A drilling rig's mast is a box, 500 mm deep and 600 mm wide in 12 mm plate, that comes apart in sections; the part ends a section and is bolted down on a matching 30 mm flange with M24 threads, 80 a year. With the mast's axis as datum, guide rails run up the front face, and claws that slide on them reach back along both sides to 160 mm in front of the axis, so nothing may stand out beside the box there. A control cable passes up inside the mast, and the joint must carry 200 kN m of twist and 400 kN of compression outdoors.

The claws rule out bolts round the front, so the flange is flush with the box there. It widens to 800 mm only from 100 mm in front of the axis, which leaves the claws 60 mm. Behind, it runs 120 mm past the box.

Eight M24 bolts stand in two rows, 350 mm either side of the axis and 110 mm apart. They are outside the box, where a wrench reaches them. If they took all the twist in shear, the outermost would carry 70 kN, or 199 MPa on its thread, which a class 10.9 bolt bears.

The plate is S355, 30 mm thick, plasma-cut, with 25 mm clearance holes. A 380 x 480 mm window with 60 mm corners lets the cable through, saves 42 kg and leaves a 48 mm land inside the walls, so the compression passes from wall to wall through solid plate.

The model, in FreeCAD:

```python
"""Plain flange."""

import FreeCAD as App
import Part
from FreeCAD import Vector

FLANGE = 30
CLEAR = {12: 14, 20: 22, 24: 25}
MAST_D = 500
MAST_W = 600
JOINT_BOLTS = [(-40 + 110 * i, y) for i in range(4) for y in (-350, 350)]

hole = CLEAR[24]
window = Part.makeBox(380, 480, FLANGE, Vector(-190, -240, 0))
corners = [e for e in window.Edges if abs(e.Vertexes[0].Z - e.Vertexes[1].Z) > 1]
window = window.makeFillet(60, corners)

# the sections are bolted, with no folding hinge
d, w = MAST_D / 2, MAST_W / 2

points = [(-d, -w), (-100, -w), (-100, -400), (370, -400), (370, 400), (-100, 400), (-100, w), (-d, w), (-d, -w)]
outline = Part.makePolygon([Vector(x, y, 0) for x, y in points])
plate = Part.Face(outline).extrude(Vector(0, 0, FLANGE))
holes = [Part.makeCylinder(hole / 2, FLANGE, Vector(x, y, 0)) for x, y in JOINT_BOLTS]

result = plate.cut([window] + holes)
Part.show(result)
```
